- Holds the servo that turns a robot's camera head through a toothed belt, and takes the belt's pull off the servo's shaft.
- Datum: top face of the neck plate, on the servo's axis.
- The neck plate is 5 thick. It has a slot 34 wide round the axis and four slots for M4 at (±24, ±36), all along x; the unit slides ±2 mm to tension the belt, and is screwed from below.
- The servo stands on top, output down. Its face has a 28 mm pilot, 2.5 high, and M3 threads at (±15, 28) and (±15, 41).
- A 24 mm drive spacer turns with the output and runs down to the pulley.
- The pulley holds a 6806 bearing (30 x 42 x 7), centred 18.5 below the datum, in the belt's middle.
- Peak torque 4.5 N m at a pitch radius of 28.65.
- 10 a year.

At peak the belt pulls with 4.5 / 0.02865 = 157 N, beside its tension. A fixed boss inside the pulley carries that, so the servo gives only torque.

The part is turned from 6061-T6: a 98 mm flange, 6 thick, with a boss reaching 22 below it. The last 7.15 mm is a 30 g6 journal for the bearing, which lies in the middle of the belt, so the pull doesn't tip it. Above it the boss is 33.5 mm, which makes a shoulder for the inner ring and slides in the 34 slot.

A 25 mm bore leaves 0.5 mm round the turning spacer. Journal and bore are cut in one chucking. The 28 mm recess that centres the servo follows in bored soft jaws; it is 3 deep, so the servo rests on the flange and not on its pilot.

The servo's screws are countersunk from below, because the flange has to slide on the plate. Four M4 threads in the flange take the clamping screws.

CAD program (build123d, mm):

```python
"""Servo carrier. z = 0 is the lower end of the boss, 22 below the top face of the neck plate; z points up."""

from build123d import *

CLEAR = {3: 3.4, 4: 4.5, 5: 5.5, 6: 6.6, 8: 9.0}
SUNK_HEAD = 6.72  # ISO 10642 M3
CHAMFER = 0.5
END_FLOAT = 0.15
NECK_PLATE_Z = 650
NECK_PLATE_T = 5
NECK_Z = NECK_PLATE_Z + NECK_PLATE_T
PAN_BEARING = (30, 42, 7)  # 6806
SPINDLE_D, NECK_BORE, PAN_BEARING_W = PAN_BEARING
PAN_SPACER_D = 33.5
SPINDLE_FIT = -0.014
BELT_W = 9
BELT_Z = 632
SERVO_HOLES = [(x, y) for x in (-15, 15) for y in (-28, -41)]
HORN_D = 24
SERVO_PILOT_D = 28
SERVO_PILOT = 2.5
SERVO_CARRIER_D, SERVO_CARRIER_T, SERVO_CARRIER_HOLES = 98, 6, [(x, y) for x in (-24, 24) for y in (-36, 36)]
PULLEY_SEAT = (BELT_W - PAN_BEARING_W) / 2
DOWN = (Align.CENTER, Align.CENTER, Align.MAX)


def facing(origin, way):
    return Plane(origin=origin, z_dir=way).location


def bore(diameter, depth):
    """A hole down from each current location."""
    Cylinder(diameter / 2, depth, align=DOWN, mode=Mode.SUBTRACT)


def half_section(outside, inside=(), edge=CHAMFER):
    """The section of a turned piece on z = 0: steps of (diameter, up to z), outside corners chamfered."""
    def stairs(steps):
        return [(d / 2, z) for (d, top), low in zip(steps, [0] + [top for _, top in steps]) for z in (low, top)]

    points = stairs(outside) + stairs(inside or [(0, outside[-1][1])])[::-1]
    corners = []
    for a, b, c in zip(points[-1:] + points, points, points[1:] + points[:1]):
        back, on = Vector(a) - Vector(b), Vector(c) - Vector(b)
        size = min(edge, 0.45 * back.length, 0.45 * on.length)
        if size and b[0] and on.cross(back).Z > 0:
            corners += [Vector(b) + way.normalized() * size for way in (back, on)]
        else:
            corners.append(Vector(b))
    with BuildSketch(Plane.XZ) as section:
        Polygon(*corners, align=None)
    return section.sketch


SERVO_CARRIER_Z, PAN_SERVO_Z = BELT_Z + PULLEY_SEAT, NECK_Z + SERVO_CARRIER_T


def pan_servo_seats():
    return [facing((x, -y, NECK_Z - SERVO_CARRIER_Z), (0, 0, -1)) for x, y in SERVO_HOLES]


height = PAN_SERVO_Z - SERVO_CARRIER_Z
with BuildPart() as carrier:
    revolve(half_section([(SPINDLE_D + SPINDLE_FIT, PAN_BEARING_W + END_FLOAT), (PAN_SPACER_D, height - SERVO_CARRIER_T), (SERVO_CARRIER_D, height)],
                         [(HORN_D + 1, height - SERVO_PILOT - 0.5), (SERVO_PILOT_D, height)]), Axis.Z)
    with Locations(*pan_servo_seats()):
        CounterSinkHole(CLEAR[3] / 2, SUNK_HEAD / 2, SERVO_CARRIER_T, 90)
    with Locations(*((x, y, height) for x, y in SERVO_CARRIER_HOLES)):
        bore(4, SERVO_CARRIER_T)

result = carrier.part
```
